Behind a robot's front window an optical range sensor would see its own light reflected inside the window, and that of two infrared emitters beside it, unless something separates them. The window's inner face lies 1.5 mm in front of the circuit board; the sensor, about 4.4 × 2.4 × 1.0 mm, has its light source and receiver 1.45 mm either side of its centre, and the emitters are 5 mm either side. A plate on the board leaves an opening with round ends, 14.1 × 3.7 mm, centred on the sensor. The part sits indoors, bears only what the assembly presses on it, and 50,000 are needed a year.

Light leaks through any gap, and the distance between board and window varies from robot to robot. A soft part can close it every time if it reaches far enough, so this is pressed in black silicone.

Its body is 0.8 mm thick in a space of 1.5 mm, and its face has lips 0.3 mm wide and 1.1 mm high, round the edge, across the middle and between the sensor and each emitter. A plain block 1.7 mm thick, squeezed by 0.2 mm, or 12%, would be too little for every robot: the board is held from behind, its 1.6 mm may be 0.16 mm less, and the silicone may be 0.1 mm thin, which together can open a gap of 0.06 mm. More thickness alone would not do: silicone keeps its volume, and in the plate's close opening it would bulge into the holes. The lips reach 1.9 mm from the board, so they are squeezed by 0.4 mm, and still by 0.14 mm in the worst case above. The body is low to give them room to spread: a board 0.16 mm thicker leaves 0.54 mm over it, or 0.44 mm if the silicone is thick too, and the lips swell to between 0.6 and 0.75 mm wide. Over a body of 1.3 mm that board would leave them 0.04 mm, and they would be crushed into the holes. First samples must show that the lips stay upright, and that the holes stay open where the board is thickest. Its outline, 14 × 3.6 mm with round ends, drops into the plate's opening and needs no glue.

An opening of 4.6 × 2.5 mm through the body fits round the sensor and centres the part. The middle lip bridges it 1.05 mm from the board, between the sensor's source and receiver. The window presses this lip onto the sensor, since even 0.14 mm of squeeze is more than the 0.05 mm between them; so it blocks the short way back. Two holes of 2.4 mm let the emitters' light through, each with lips all round it.

CAD program (CadQuery, mm):

```python
"""Sensor boot, drawn where it sits in the robot: the sensor's centre at x = 0, z = 39.6, the board's front at y = -42, the window toward -y."""

import cadquery as cq

WALL = 2
FRONT = -44.5
FACE_IN = FRONT + WALL
LENS_SEAT = FRONT + 1
EYE_Z = 39.6
BOOT_W = 14
BOOT_H = 3.6
BOOT_SQUEEZE = 0.4  # taken by the lips
LIP_W, LIP_H = 0.3, 1.1  # high over a low body, so that they have room to spread
LIPS_X = (-3.1, 0, 3.1)  # between emitter, source, receiver and emitter
INFRARED_X = 5
FACE_BOARD_Y = FACE_IN + 0.5
FACING = cq.Workplane("XZ", origin=(0, 0, EYE_Z))  # x across, y up, z out of the face


back, tip = -FACE_BOARD_Y, BOOT_SQUEEZE - LENS_SEAT
at_back = FACING.workplane(offset=back)
at_lips = FACING.workplane(offset=tip - LIP_H)

boot = at_back.slot2D(BOOT_W, BOOT_H).extrude(tip - back)
# lips that seal against the window: round the edge and across
boot = boot.cut(at_lips.slot2D(BOOT_W - 2 * LIP_W, BOOT_H - 2 * LIP_W).extrude(LIP_H))
boot = boot.union(at_lips.pushPoints([(x, 0) for x in LIPS_X]).rect(LIP_W, BOOT_H - LIP_W).extrude(LIP_H))
boot = boot.cut(at_back.rect(4.6, 2.5).extrude(1.05))  # fits round the range sensor, under the middle lip
boot = boot.cut(at_back.pushPoints([(-INFRARED_X, 0), (INFRARED_X, 0)]).circle(2.4 / 2).extrude(-FRONT - back))

result = boot
```
